Two equal cranks, their axes 48 mm apart, tilt the tail motor of a survey drone, and this link joins them. It turns on a hardened 4 mm shoulder screw at each end, with shoulders 2.5 mm long. The cranks swing through 90° together, so both joints turn by that much under load. Push and pull reach 366 N when the servo gives its peak. Play at the joints shows up directly as a loose rotor. The place is open to snow at −30 °C and gets low-temperature grease at assembly; 30 links a year.

I want plain bearings without bushes, since a bush in so small an eye costs wall and adds a fit. Phosphor bronze runs well on hardened steel with little grease and doesn't rust, so the link is its own bearing.

The outline is laser-cut from 2 mm sheet, which leaves 0.5 mm of side play on the shoulders. A laser's edge is too rough and tapered for a bearing, so the two holes are drilled and reamed in a jig to 4.03 mm, exactly 48 mm apart. That keeps the play to a few hundredths.

The eyes are 7.2 mm wide. Beside the hole 2 × 1.6 × 2 mm remain, and 366 N gives 58 MPa, the highest mean stress in the part. The shank is 4 mm wide and sees 46 MPa. Pushed, it would buckle at about 1,250 N, over three times the load.

The model, in CadQuery:

```python
"""Tail link."""

import cadquery as cq

TAIL_SERVO_X = 48
LINK_T, LINK_HALF, LINK_EYE, LINK_HOLE = 2, 2, 3.6, 4.03
NECK_START, NECK_END = 2, 5.5


def corners_at(x):
    """Picks the upright edges at x from either eye."""
    middle = TAIL_SERVO_X / 2
    return lambda e: abs(abs(e.Center().x - middle) - (middle - x)) < 0.01


result = (
    cq.Workplane("XY")
    .moveTo(0, LINK_EYE)
    .lineTo(NECK_START, LINK_EYE)
    .lineTo(NECK_END, LINK_HALF)
    .lineTo(TAIL_SERVO_X - NECK_END, LINK_HALF)
    .lineTo(TAIL_SERVO_X - NECK_START, LINK_EYE)
    .lineTo(TAIL_SERVO_X, LINK_EYE)
    .threePointArc((TAIL_SERVO_X + LINK_EYE, 0), (TAIL_SERVO_X, -LINK_EYE))
    .lineTo(TAIL_SERVO_X - NECK_START, -LINK_EYE)
    .lineTo(TAIL_SERVO_X - NECK_END, -LINK_HALF)
    .lineTo(NECK_END, -LINK_HALF)
    .lineTo(NECK_START, -LINK_EYE)
    .lineTo(0, -LINK_EYE)
    .threePointArc((-LINK_EYE, 0), (0, LINK_EYE))
    .close()
    .extrude(LINK_T)
)
result = result.edges("|Z").filter(corners_at(NECK_END)).fillet(4)
result = result.edges("|Z").filter(corners_at(NECK_START)).fillet(3)
result = (
    result.faces(">Z")
    .workplane(origin=(0, 0, LINK_T))
    .pushPoints([(0, 0), (TAIL_SERVO_X, 0)])
    .hole(LINK_HOLE)
)
```
